A 14 kg battery is pushed by hand into a bay in the side of an indoor carrier. Please design the piece that steers it in on each side and holds it there; 100 a year, two per vehicle.

Measure from the battery's centreline, the bay floor and the battery's front face. The battery is 330 wide and 250 deep. At its front two 3 mm ears lie against whatever you provide, with 9 mm holes at 191 either side of the centreline, 10 above the floor, for M8 x 16 screws. The bay's walls are at ±278, and its floor is 2 mm S235 sheet, to which the piece may be welded. On the right a cable plug stands out 22 mm from the battery, from 63 to 117 above the floor. In a hard stop the battery pushes sideways with about 140 N. The fitter can't see the far end as he slides it in.

The guide has two jobs: a straight side for the battery and a thread for its ear. A solid bar does both, so I cut it from 20 mm S235 plate by laser. A folded strip would need a nut added behind the ear. The bar is stitch-welded to the bay floor along its outer side and across its far end; the battery's side stays free of weld, as there is only 1 mm to spare.

It is 40 wide and 250 long, as deep as the battery. With its outer face at 206 from the centreline, its inner face stands at 166, 1 mm clear of the battery. At the front the inner corner is cut back 10 mm over 25, so a battery that arrives crooked is led in.

That leaves a front face 30 wide. The M8 thread sits in its middle, 5 mm off the bar's centreline, which puts it at 191. It is 18 deep; the screw uses 13. Because it also lies at half the thickness, 10 above the floor, the same piece turned over serves the other side. At 20 high it passes well under the plug.

The part in CadQuery (millimetres):

```python
"""Battery guide, as it lies on the right. Its front lies on y = 0, and the battery toward -X.
x = 0 is the bar's centreline, 186 from the battery's; z = 0 is half its thickness, 10 above the bay floor."""

import cadquery as cq

GUIDE_W, GUIDE_H, GUIDE_LEAD_W, GUIDE_LEAD_L = 40, 20, 10, 25
BATTERY_L = 250
PITCH = {3: 0.5, 4: 0.7, 5: 0.8, 6: 1, 8: 1.25, 10: 1.5, 12: 1.75, 16: 2}


def turned(*outline):
    """The solid that an outline of (radius, z) sweeps about Z."""
    return cq.Workplane("XZ").polyline(outline).close().revolve(360, (0, 0, 0), (0, 1, 0))


def tapped_hole(size, depth):
    """The room of a blind tapped hole, down from z = 0, with its deeper core hole."""
    core, drilled = (size - PITCH[size]) / 2, depth + 3 * PITCH[size]
    return turned((0, 0), (size / 2, 0), (size / 2, -depth), (core, -depth), (core, -drilled), (0, -drilled - 0.6 * core))


half = GUIDE_W / 2
guide = (
    cq.Workplane("XY")
    .polyline([(GUIDE_LEAD_W - half, 0), (half, 0), (half, BATTERY_L), (-half, BATTERY_L), (-half, GUIDE_LEAD_L)])
    .close()
    .extrude(GUIDE_H / 2, both=True)
    .cut(tapped_hole(8, 18).rotate((0, 0, 0), (1, 0, 0), 90).translate((GUIDE_LEAD_W / 2, 0, 0)))
)

result = guide
```
